A flat bellows closes the front of a hollow beam. Its right end needs an anchor that a technician can free from the front and push left, to reach a drive behind.
- The anchor sits in a track 67 mm high and 10.5 mm deep. Front rims cover the track's lowest 2.5 mm and highest 2 mm.
- Behind the track the beam is open over the same height as between the rims. A rib 5.5 mm wide runs there to the beam's end, centred 4 mm above the track's bottom; its face lies 30 mm behind the rims' inner sides.
- An end plate closes the beam. Motor screws must stay clear, so keep within 18 mm of that plate.
- The bellows' end flap, 9.5 by 66 mm, is stuck to the anchor's left face.
- The load is only the pull of the folds.

A plain bar does all of this. I saw it 66 mm long from 15 by 10 mm aluminium flat, which leaves 1 mm of play in the track's height and 0.5 mm in its depth, so it slides by hand. The 10 mm depth gives the bellows' flap its full width to stick to.

The only machining is one M4 thread from front to back. A long set screw in it bears on the rib and pushes the bar forward against the rims, which jams it without any hole in the beam. Half a turn back and it slides. With the bar in the middle of its play, the thread sits 4.5 mm above the track's bottom: still over the rib, and just high enough for its edge to clear the lower rim. Without its screw the bar drops 0.5 mm and the rim hides that much of the thread, so the bar must be lifted to put the screw in. From then on the screw rests on the lower edge of the opening behind the track and keeps the bar up, even when slackened, so the 2 mm key goes straight in. The thread lies 5 mm from the beam's end.

The part in CadQuery (millimetres):

```python
"""Right bellows frame. Its set screw bears on the lower rib and jams it behind the rims. Slackened, it slides aside and bares the motor's screws and the pulley.

Stations: x from the beam's middle to the right, y from the rims' front to the rear, z from the bench up.
The piece's origin lies at the beam's right end, in the middle of the bar's depth and height.
"""

import cadquery as cq

BEAM_X = 307
BEAM_Z = (101, 203)
BEAM_MID = sum(BEAM_Z) / 2
TRACK_Z = (120, 187)
RIM_T = 1.5
X_RODS = (BEAM_MID - 28, BEAM_MID + 28)
BELLOWS_PLAY = 0.5
RIGHT_FRAME_W = 15
FRAME_T = 10
FRAME_GAP = 0.5
LEFT_FRAME_SCREW, RIGHT_FRAME_SCREW = (RIM_T + FRAME_T / 2, sum(TRACK_Z) / 2), (BEAM_X - 5, X_RODS[0] + 0.5)
FRAME_AT = (BEAM_X, *LEFT_FRAME_SCREW)


frame = (
    cq.Workplane("XZ", origin=(0, RIM_T, 0))
    .moveTo(BEAM_X - FRAME_GAP - RIGHT_FRAME_W / 2, sum(TRACK_Z) / 2)
    .rect(RIGHT_FRAME_W, TRACK_Z[1] - TRACK_Z[0] - 2 * BELLOWS_PLAY)
    .moveTo(*RIGHT_FRAME_SCREW)
    .circle(4 / 2)
    .extrude(-FRAME_T)
    .translate(cq.Vector(*FRAME_AT) * -1)
)

result = frame
```
